One half of the rear deck of a firefighting robot, ahead of the water monitor. It must lift off while the monitor stays on.

Datum: monitor axis, at the deck's underside; x forward, y left.

- Monitor flange: 285 mm across, on the datum.
- Monitor's cable guard: a half ring that turns with the monitor, 7 mm above the datum and out to 278 mm from the axis. The cable under it lies on the deck.
- The other deck half meets it at x 0.
- Filler necks, 70 mm across: at (60, −338) and (5, 355).
- Rails at y ±460, 5 mm below, with M8 threads at x 75 and 323 and a soft seal on top.
- Hood: begins at x 300, its flat top level with the datum out to y ±490, and rising beyond. A hatch begins at x 350.
- Side walls: at y ±648, leaning in 6°, with an M6 thread on each at x 215, 25 mm up.
- Sheds water. Nobody stands on it.
- 40 a year.

Splitting the deck through the monitor's axis lets each half draw away from the flange while the monitor stays on. This half therefore gets half of a 289 mm hole, 2 mm clear of the flange, and stops 0.5 mm short of the joint. The neck at x 60 has a whole 74 mm hole. The other neck lies across the joint, so its hole is shared.

Before this half lifts, the side walls come off, as they lean in over it, and so do the filler caps and the right neck's rubber boot. The monitor is turned 57° to the right, which puts its cable guard behind the joint, and the cable is held aside.

It is 3 mm 5052 sheet, laser-cut, bent and powder-coated. Nobody steps on it, so it needs no ribs. Each side is turned up 40 mm at the wall's lean. That edge keeps water off the joint and takes the M6 screw.

At the front a tongue 976 mm wide laps 47 mm over the hood and ends 3 mm before the hatch. The front pair of M8 screws passes through tongue and hood into the rail, so it holds both. The lap covers the seam from falling water out to y ±488. Elsewhere the bare sheet would leak: it leaves a 1 mm gap along the outer 160 mm of that seam on each side and along the joint at x 0, and a 2 mm gap round the flange and the left neck. So these gaps are filled with flexible silicone sealant when the deck is fitted, wiped flush so that the monitor's cable and guard pass over it. It is a neutral-curing alkoxy one that its maker allows on polycarbonate, as the acetic kind and some oxime ones can crack the hood. The cable is held aside until it has cured. The sealant is cut out again before the deck lifts off, and laid afresh when the deck goes back.

CAD program (build123d, mm):

```python
"""Middle deck. The monitor's axis is at x -515, and the deck's underside at z 1137."""

import math
from build123d import *

SIDES = (-1, 1)  # right, left
CLEAR = {3: 3.4, 4: 4.5, 5: 5.5, 6: 6.6, 8: 9, 10: 11, 12: 13.5, 16: 17.5, 20: 22}
HOOD_T = 5
SIDE_Y, SIDE_Z, LEAN = 700, 640, 6  # the leaning plane of the body's side
CROWN_Z = 1208
HOOD_REAR = -215
SHOULDER_Y = 500
DECK_Z, DECK_T = 1137, 3
HATCH_X = 225
HATCH_L = 780
DECK_SCREW_X = (-915, -680, -440, -192)
WALL_GAP = 0.5
WALL_SCREW_X = (-780, -300)
WALL_SCREW_H = 525
POST_Y = 460
RAIL_X = (-936, 585)
RAIL_TOP = DECK_Z - HOOD_T
BODY_Y = 750
DECK_SPRAYS, HOOD_SPRAYS = ([(x, s * y) for s in SIDES for x, y in row] for row in ([(-720, 560)], [(80, 400), (640, 230)]))  # their umbrellas cover flanks and nose
GLAND_D = 20
FILLERS = {-1: (-455, -338, 1228), 1: (-510, 355, 1156)}  # fuel, oil: place and top of the neck
FILLER_D = 70
ANTENNA_AT = (-860, -250)
DECK_SOCKET_AT = (-540, 165)
SLEW_X = -515
FLANGE_D = 285


def sin(a):
    return math.sin(math.radians(a))


def cos(a):
    return math.cos(math.radians(a))


def tan(a):
    return math.tan(math.radians(a))


Z = Vector(0, 0, 1)


class Outline(BaseSketchObject):
    """A polygon of corners (x, y), or (x, y, radius) where they are rounded."""

    def __init__(self, *corners, mode=Mode.ADD):
        points, turns = [Vector(c[0], c[1]) for c in corners], []
        for k, (corner, p) in enumerate(zip(corners, points)):
            if len(corner) < 3:
                turns.append([p])
                continue
            a, b = (points[k - 1] - p).normalized(), (points[(k + 1) % len(points)] - p).normalized()
            half, r = a.get_angle(b) / 2, corner[2]
            turns.append([p + a * (r / tan(half)), p + (a + b).normalized() * (r / sin(half) - r), p + b * (r / tan(half))])
        edges = []
        for before, turn in zip([turns[-1], *turns], turns):
            if (turn[0] - before[-1]).length > 1e-6:
                edges.append(Edge.make_line(before[-1], turn[0]))
            if len(turn) > 1:
                edges.append(Edge.make_three_point_arc(*turn))
        face = Face(Wire(edges))
        super().__init__(face if face.normal_at().Z > 0 else -face, mode=mode)


class Strip(Outline):
    """The section of a bent sheet: the metal lies left of the line; r is the inside radius."""

    def __init__(self, line, t, r, mode=Mode.ADD):
        points = [Vector(p[0], p[1]) for p in line]
        ways = [(b - a).normalized() for a, b in zip(points, points[1:])]
        near, far = [], []
        for given, p, a, b in zip(line, points, [ways[0], *ways], [*ways, ways[-1]]):
            q, turn = p + Z.cross(a + b) * (t / (1 + a.dot(b))), a.cross(b).Z
            inside = given[2] if len(given) > 2 else r
            near.append((p.X, p.Y, inside + t * (turn > 0))[:2 + (abs(turn) > 1e-9)])
            far.append((q.X, q.Y, inside + t * (turn < 0))[:2 + (abs(turn) > 1e-9)])
        super().__init__(*near, *far[::-1], mode=mode)


def spots(face, points):
    """Places on a face, given as a plane or a location."""
    face = face.location if isinstance(face, Plane) else face
    return [face * Pos(*p) for p in points]


def holes(face, points, d, depth):
    """Plain holes into a face of the piece that is being built."""
    add([place * Solid.make_cylinder(d / 2, depth, Plane.XY.offset(-depth)) for place in spots(face, points)], mode=Mode.SUBTRACT)


def block(x, y, z, r=0, mode=Mode.ADD):
    """A box from and to along each axis, with its edges rounded."""
    box = Solid.make_box(x[1] - x[0], y[1] - y[0], z[1] - z[0], Plane((x[0], y[0], z[0])))
    add(box.fillet(r, box.edges()) if r else box, mode=mode)


MIDDLE = [(0, 0)]


def side_y(z):
    return SIDE_Y - (z - SIDE_Z) * tan(LEAN)


def side_plane(s, out=0):
    """The leaning side of the body, seen from outside."""
    return Plane((0, s * SIDE_Y, SIDE_Z), (-s, 0, 0), (0, s * cos(LEAN), sin(LEAN))).offset(out)


def wall_screws():
    return [side_plane(s, WALL_GAP - DECK_T).location * Pos(-s * x, WALL_SCREW_H) * Rot(180, 0, 0) for s in SIDES for x in WALL_SCREW_X]


# The gaps at the joint, the hood's outer seam, the flange and the left neck are filled with alkoxy silicone when the deck is fitted
start = SLEW_X + 0.5
end = HATCH_X

edge = [(side_y(z) + WALL_GAP / cos(LEAN), z) for z in (DECK_Z, DECK_Z + 40)]
with BuildPart() as deck:
    with BuildSketch(Plane.YZ.offset(RAIL_X[0])):
        Strip([*((-y, z) for y, z in edge[::-1]), *edge], DECK_T, 4)
    extrude(amount=HOOD_REAR - 1 - RAIL_X[0])
    block((HOOD_REAR - 1, HATCH_X - HATCH_L / 2 - 3), (12 - SHOULDER_Y, SHOULDER_Y - 12), (DECK_Z, DECK_Z + DECK_T))
    top = Plane.XY.offset(DECK_Z + DECK_T)
    holes(top, [(SLEW_X, 0)], FLANGE_D + 4, DECK_T)
    holes(top, [f[:2] for f in FILLERS.values()], FILLER_D + 4, DECK_T)
    holes(top, [DECK_SOCKET_AT, ANTENNA_AT], GLAND_D + 0.5, DECK_T)
    for place in wall_screws():
        holes(place * Pos(0, 0, 1), MIDDLE, CLEAR[6], DECK_T + 2)
    holes(top, [(x, s * POST_Y) for s in SIDES for x in DECK_SCREW_X], CLEAR[8], DECK_T)
    holes(top, DECK_SPRAYS, 12.5, DECK_T)
    block((start, end), (-BODY_Y, BODY_Y), (RAIL_TOP, CROWN_Z), mode=Mode.INTERSECT)

result = deck.part
```
